Each camera of a stereo head is turned by a thin wire rope between a half ring and a motor. This note is about the piece on the motor's shaft that winds the rope; there are two in a head, so four a year.

The ring has a radius of 30 mm and is 12 mm high. The motor's axis runs parallel to the ring's, 35.5 mm away. Take the ring's mid-height as datum. The rope, 0.3 mm thick, lies on the ring 1.4 mm above and below it, crosses itself on the way over, and makes four turns on your piece. We want a ratio of about 10.

A 1.2 mm ball is swaged on the rope's middle and must anchor it. The motor shaft is 3 mm thick with a flat, comes from above and reaches at least 1 mm below the datum. The motor itself, boss included, ends at least 7 mm above the datum. The rope is tensioned to 10 N. The motor's bearings allow 12 N sideways, and its peak torque is 20 mN m.

For a ratio of 10 the winding diameter has to be small: 5.5 mm gives 60.3 / 5.8 = 10.4 at the rope's middle. Around the 3 mm shaft that leaves a wall of 1.25 mm, just enough for the ball. With its centre 0.2 mm below the surface, in a 1.2 mm hole, it stays 0.45 mm clear of the shaft. But the rope leaves the ball at its centre, with its underside 0.35 mm below the surface. The rim of a plain hole would hold the rope, and the ball with it, nearly 0.3 mm too high, so a slot crosses the hole, square to the axis, 0.4 mm wide and 0.4 mm deep. Where the tension pulls the rope down to the slot's floor, the ball sits 0.05 mm lower, still 0.4 mm clear of the shaft.

A wall that thin can't hold a set screw, so the upper end is a hub 8 mm across and 4 mm long with an M2 thread. The ring passes 5.5 mm from the motor's axis, and the hub clears it by 1.5 mm. A 7 mm collar closes the lower end and keeps the rope on.

The crossed strands pull mostly sideways to the line of centres. At peak torque about 10 N remain on the shaft, within the motor's 12 N, so no second bearing is needed. The piece is 12 mm long and turned from stainless 303.

CAD program (CadQuery, mm):

```python
"""Eye capstan. Its z runs down from the hub's upper face, which lies 6.5 mm above the ring's mid-height.

EYE_CAPSTAN_Z and RING_Z are the heights of these two, counted upward from the camera's tilt axis.
"""

import cadquery as cq

LEAD_IN = 0.3
EYE_BALL_D = 1.2
ROPE_SLOT_W, ROPE_SLOT_DEPTH = 0.4, 0.4  # lets the rope out of the ball's hole on both sides
CAPSTAN_D = 5.5
CAPSTAN_HUB_D, CAPSTAN_BORE, CAPSTAN_HUB_L, CAPSTAN_L = 8, 3, 4, 12

EYE_CAPSTAN_Z = -4
RING_Z = -10.5

capstan = (
    cq.Workplane("XY")
    .circle(CAPSTAN_HUB_D / 2)
    .extrude(CAPSTAN_HUB_L)
    .faces(">Z")
    .workplane()
    .circle(CAPSTAN_D / 2)
    .extrude(CAPSTAN_L - 1 - CAPSTAN_HUB_L)
    .faces(">Z")
    .workplane()
    .circle(7 / 2)
    .extrude(1)
    .faces(">Z")
    .workplane()
    .hole(CAPSTAN_BORE)
    .faces("<Z")
    .edges()
    .chamfer(LEAD_IN)
)

set_screw = cq.Workplane("YZ", origin=(0, 0, CAPSTAN_HUB_L / 2)).circle(2 / 2).extrude(CAPSTAN_HUB_D / 2)
eye_ball = cq.Workplane("XZ", origin=(0, 0, EYE_CAPSTAN_Z - RING_Z)).circle(EYE_BALL_D / 2).extrude(-CAPSTAN_D / 2)
# the slot's box is centred on the surface, so half of its depth cuts
rope_slot = cq.Workplane("XY", origin=(0, CAPSTAN_D / 2, EYE_CAPSTAN_Z - RING_Z)).box(CAPSTAN_D, 2 * ROPE_SLOT_DEPTH, ROPE_SLOT_W)

result = capstan.cut(set_screw).cut(eye_ball).cut(rope_slot)
```
